If a robot's first axis overruns its limit, a sliding block has to be brought to rest by something that is then thrown away. One such part stands on each side of the block.
- Take up 3.9 kJ within 75 mm of travel, whichever way the arm runs.
- Datum: the floor of the block's socket, which is 29.9 mm across and 6 deep.
- A flat iron wall faces it at 106 mm.
- The trough is 46 mm wide, with its floor 19 mm below the centreline.
- The push must stay in line with the trough.
- Spray and sand reach it.
- Two on each robot: 2,400 a year.

A steel tube that folds up like a bellows gives a fairly even force over a long stroke, and costs little more than a saw cut. Annealed S235 tube folds without splitting; it is painted against the spray.

The socket sets 30 mm outside diameter, a press fit. With a 2.5 mm wall, and steel that hardens to about 400 MPa as it folds, the mean force is (400 × 2.5² / 4) × (25 × √11 + 15) = about 61 kN. Over 68 mm that is 4.1 kJ, against the 3.9 needed. The flow stress is an assumption, so samples have to be crushed.

Each half fold is about 1.76 × √(13.75 × 2.5 / 2) = 7.3 mm long, and some two thirds of it goes outward. The folds so reach 15 + 5 = 20 mm from the centreline. The trough's sides, at 23 mm, clear them, but its floor, at 19 mm, does not: the folds will rub on it and push the tube up by about 1 mm. The samples must therefore be crushed in a trough of this width and depth, to show whether the push stays in line and the force holds.

At 105 mm long it ends 1 mm short of the wall, and 99 mm stand free to fold. An 8 mm hole through both walls, 13 mm from the far end, weakens that place so that the first fold starts there.

The model, in OpenSCAD:

```openscad
// Crush tube.

$fn = 96;

CRUSH_D = 30;
CRUSH_WALL = 2.5;
CRUSH_LENGTH = 105;
CRUSH_HOLE = 8;  // a cross hole starts the first fold
CRUSH_HOLE_AT = 92;
eps = 0.5;

module tube(outer, inner, length) {
    difference() {
        cylinder(d = outer, h = length);
        translate([0, 0, -eps])
            cylinder(d = inner, h = length + 2 * eps);
    }
}

module crush_tube() {
    difference() {
        tube(CRUSH_D, CRUSH_D - 2 * CRUSH_WALL, CRUSH_LENGTH);
        translate([0, 0, CRUSH_HOLE_AT])
            rotate([0, 90, 0])
                cylinder(d = CRUSH_HOLE, h = CRUSH_D + 2 * eps, center = true);
    }
}

crush_tube();
```
